Between the copper and the iron of a 200 V motor winding, each stator slot needs insulation that passes a 1,500 V test and bears about 115 °C. The slot is 38 mm long and runs from 10.7 to 15.9 mm off the motor's axis, widening from 3.2 to 6.0 mm, with 0.3 mm corner radii and a 1.6 mm mouth toward the axis, through which a 0.8 mm winding needle works. At each end a plastic insulator 1.7 mm thick continues the slot and stops the liner at its outer edge. After winding, a strip 2.8 mm wide and 0.25 mm thick closes the mouth from inside; 240,000 liners are needed a year.

Every tenth of a millimetre here is taken from the copper, so the wall is film: PET, 0.125 mm thick, which withstands far more than 1,500 V. It is cut flat on a steel-rule die and folded hot, so that it keeps the slot's shape and springs open against the iron.

The weak places are the ends and the mouth. The liner is 41 mm long and stands 1.5 mm out of the iron at each end, which lengthens the path from wire to core; that stays within the insulators' 1.7 mm.

At the mouth two lips fold in over the tooth tips and leave 1.4 mm open, 0.1 mm less than the iron on each side, so the needle never meets a bare edge. The closing strip overlaps each lip by 0.7 mm.

CAD program (build123d, mm):

```python
"""Slot liner."""

import math
from build123d import *

STACK_L = 38
SLOTS = 12
TOOTH_W = 2.4
TIP_AT = 10.7
SLOT_AT = 15.9
SLOT_R = 0.3
LINER_T, LINER_MOUTH, LINER_CUFF = 0.125, 1.4, 1.5  # the liner's lips cover the tooth tips, and its cuffs give 1.5 of path to the iron
COIL_FROM = 11.2


def tan(degrees):
    return math.tan(math.radians(degrees))


HALF_SLOT = 180 / SLOTS


def flank(radius, inset=0):
    """Half the width of a slot at that distance from the axis."""
    return radius * tan(HALF_SLOT) - (TOOTH_W / 2 + inset) / math.cos(math.radians(HALF_SLOT))


def slot_body(start, end, inset=0, radius=SLOT_R):
    """A slot without its mouth, between two distances from the axis."""
    with BuildSketch() as slot:
        Polygon((start, -flank(start, inset)), (end, -flank(end, inset)), (end, flank(end, inset)), (start, flank(start, inset)), align=None)
        fillet(slot.vertices(), radius)
    return slot.sketch


LINER_L = STACK_L + 2 * LINER_CUFF

with BuildPart() as liner:
    with BuildSketch():
        add(slot_body(TIP_AT, SLOT_AT))
        add(slot_body(TIP_AT + LINER_T, SLOT_AT - LINER_T, LINER_T, SLOT_R - LINER_T), mode=Mode.SUBTRACT)
        Rectangle(COIL_FROM, LINER_MOUTH, align=(Align.MIN, Align.CENTER), mode=Mode.SUBTRACT)
    extrude(amount=LINER_L)

result = liner.part
```
